Wanted: the deck and both sides of a benchtop centrifuge, 3,000 a year, wiped with water and 70% ethanol. In mm from the rotor's axis (right, back) and up from the base plate, the case spans ±282, −292/315.5 and 282 high, round a bowl 478 across whose gasket has a 484 neck; through the deck pass lid hooks (±225/231, −259/−229) and a gas spring's end (−243/−214, 220/256), and M4 screws join it to latches (−254/202, −250/−218), hinges (±174/196, 274/296) and front cover (±266, −276). M5 screws rise through the base (±268, ±185), M4 screws come from the rear panel (±90, up 265; ±266, up 32/252), a cooling case (right wall, ±180 back, up 267) and an earth lead there (235 back, up 92), cables and lagged pipes 28 across leave at the right (−45/64 back, up 28), and latches and hinges take burst loads to the base themselves.

Deck and sides are one blank of 2 mm DC01, laser cut, bent and powder coated. Round the earth lead's hole the wall's inner face is masked, so that the lug meets bare steel. The long upper edges are bends, so a spill that runs over the left one finds no seam. At the right the cooling case stands against the wall, and a spill can run down that joint to the base, which has drain holes. Sheet this thin will do because the latches and hinges stand on the base, and the deck only steadies their tops.

The 484 mm hole leaves about 3 mm round the bowl for the gasket's neck. At each side only 282 − 242 = 40 mm of deck remains, stiffened by the bend next to it. The front and rear edges are turned down by 15 and 30 mm.

Slots of 10 x 38 mm give the lid hooks 2 mm at each face and more lengthwise, since they swing in on an arc. The spring's opening is longer than its end for the same reason.

Four tabs turn inward at the foot, with reliefs beside their bends. They hold pressed-in M5 nuts, so the screws go in from below. The sides' front flanges stop short at both ends, which frees the corners for the cover's fixings. An opening of 194 x 56 mm passes pipes and cables.

CAD program (CadQuery, mm):

```python
"""Housing. The origin lies on the floor under the rotor's axis; the base plate's top is at z = 28."""

import cadquery as cq

REAR = 317
HALF = 282
JOINT = -292
FOOT_H = 16
BASE_T = 12
DECK = 310
SHEET = 2
THIN = 1.5
FLOOR, BACK = FOOT_H + BASE_T, REAR - THIN
FLANGE, TAB, TAB_L = 30, 24, 36
HOUSING_TABS = [(x, y) for x in (14 - HALF, HALF - 14) for y in (-185, 185)]
COVER_X = (16 - HALF, HALF - 16)
COVER_TAP = 16
COVER_HOLES = [(x, JOINT + COVER_TAP) for x in COVER_X]
REAR_SCREWS = [(x, DECK - 17) for x in (-90, 90)] + [(x, z) for x in (16 - HALF, HALF - 16) for z in (60, 280)]
TIE_SCREWS = [(y, DECK - 15) for y in (-180, 180)]
CLINCH_HOLE = 5.4
DECK_HOLE = 242
HINGE_X = 185
HINGE_Y = 306
HINGE_SCREWS = [(x, y) for x in (-11, 11) for y in (-32, -10)]
STRUT_X = -232
STRUT_TOP = (238, 296)
HOOK_X, LATCH_Y, HOOK_GAP, HOOK_T = 228, -232, 1, 6
LATCH_SCREWS = [(x, -22) for x in (-18, 14)]
WALL_EARTH = (235, 120)
X, Y, Z = cq.Vector(1, 0, 0), cq.Vector(0, 1, 0), cq.Vector(0, 0, 1)

s, reach = 2 * SHEET, HALF - FLANGE - 2


def angle(start, end, a, b, leg_a, leg_b):
    """A square bend in sheet, whose outer corner runs from start to end, with its legs along a and b."""
    start, end, normal = cq.Vector(start), cq.Vector(end), a.cross(b)
    return (
        cq.Workplane(cq.Plane(origin=start, xDir=a, normal=normal))
        .moveTo(s, 0)
        .lineTo(leg_a, 0)
        .lineTo(leg_a, SHEET)
        .lineTo(s, SHEET)
        .tangentArcPoint((SHEET, s), relative=False)
        .lineTo(SHEET, leg_b)
        .lineTo(0, leg_b)
        .lineTo(0, s)
        .tangentArcPoint((s, 0), relative=False)
        .close()
        .extrude((end - start).dot(normal))
    )


# the deck and both side walls
length, middle = BACK - JOINT - 2 * s, (BACK + JOINT) / 2
inside = (
    cq.Workplane("XY", origin=(0, middle, FLOOR))
    .box(2 * (HALF - SHEET), length, DECK - SHEET - FLOOR, centered=(True, True, False))
    .edges("|Y and >Z")
    .fillet(SHEET)
)
housing = (
    cq.Workplane("XY", origin=(0, middle, FLOOR))
    .box(2 * HALF, length, DECK - FLOOR, centered=(True, True, False))
    .edges("|Y and >Z")
    .fillet(s)
    .cut(inside)
)

# reliefs
housing = housing.cut(
    cq.Workplane("XY", origin=(0, 0, FLOOR))
    .pushPoints([(0, -185), (0, 185)])
    .box(2 * HALF + s, TAB_L + 4, s + 2, centered=(True, True, False))
)

# flanges and feet of the side walls; the front flange ends short at both ends
for x, way in ((-HALF, X), (HALF, -X)):
    for y, out, short in ((JOINT, Y, 26), (BACK, -Y, 0)):
        z0, z1 = FLOOR + 8 + short, DECK - s - 2 - short
        housing = housing.union(angle((x, y, z0), (x, y, z1), way, out, FLANGE, s + 2))
    for y in (-185, 185):
        housing = housing.union(
            angle((x, y - TAB_L / 2, FLOOR), (x, y + TAB_L / 2, FLOOR), way, Z, TAB, s + 2)
        )

# front and rear flanges of the deck
for y, out, depth in ((JOINT, Y, 15), (BACK, -Y, FLANGE)):
    housing = housing.union(angle((-reach, y, DECK), (reach, y, DECK), out, -Z, s + 2, depth))

# openings for the hooks and the strut
hooks = (
    cq.Workplane("XY", origin=(0, 0, DECK))
    .pushPoints([(x, LATCH_Y - 13) for x in (-HOOK_X, HOOK_X)])
    .box(10, 38, 2 * SHEET)
    .edges("|Z")
    .fillet(2)
)
strut = (
    cq.Workplane("XY", origin=(STRUT_X + 3, STRUT_TOP[0] + 2, DECK))
    .box(32, 58, 2 * SHEET)
    .edges("|Z")
    .fillet(4)
)
# for pipes and cables
pipes = (
    cq.Workplane("XY", origin=(HALF, (124 - 70) / 2, FLOOR))
    .box(2 * SHEET, 124 + 70, 84 - FLOOR, centered=(True, True, False))
    .edges("|X and >Z")
    .fillet(10)
)
housing = housing.cut(hooks).cut(strut).cut(pipes)

# holes in the deck
hinge_holes = [(x + u, HINGE_Y + v) for x in (-HINGE_X, HINGE_X) for u, v in HINGE_SCREWS]
latch_holes = [
    (x - HOOK_GAP - HOOK_T / 2 + v, LATCH_Y + u) for x in (-HOOK_X, HOOK_X) for u, v in LATCH_SCREWS
]
housing = (
    housing.copyWorkplane(cq.Workplane("XY", origin=(0, 0, DECK)))
    .pushPoints([(0, 0)])
    .circle(DECK_HOLE)
    .cutBlind(-SHEET)
    .pushPoints(hinge_holes + latch_holes + COVER_HOLES)
    .circle(5 / 2)
    .cutBlind(-SHEET)
)

# holes in the right wall
housing = (
    housing.copyWorkplane(cq.Workplane("YZ", origin=(HALF, 0, 0)))
    .pushPoints(TIE_SCREWS)
    .circle(4.5 / 2)
    .cutBlind(-SHEET)
    .pushPoints([WALL_EARTH])
    .circle(CLINCH_HOLE / 2)
    .cutBlind(-SHEET)
)

# holes in the feet
housing = (
    housing.copyWorkplane(cq.Workplane("XY", origin=(0, 0, FLOOR)))
    .pushPoints(HOUSING_TABS)
    .circle(6.4 / 2)
    .cutBlind(SHEET)
)

# holes in the rear flanges
housing = (
    housing.copyWorkplane(cq.Workplane("XZ", origin=(0, BACK, 0)))
    .pushPoints(REAR_SCREWS)
    .circle(CLINCH_HOLE / 2)
    .cutBlind(SHEET)
)

result = housing
```
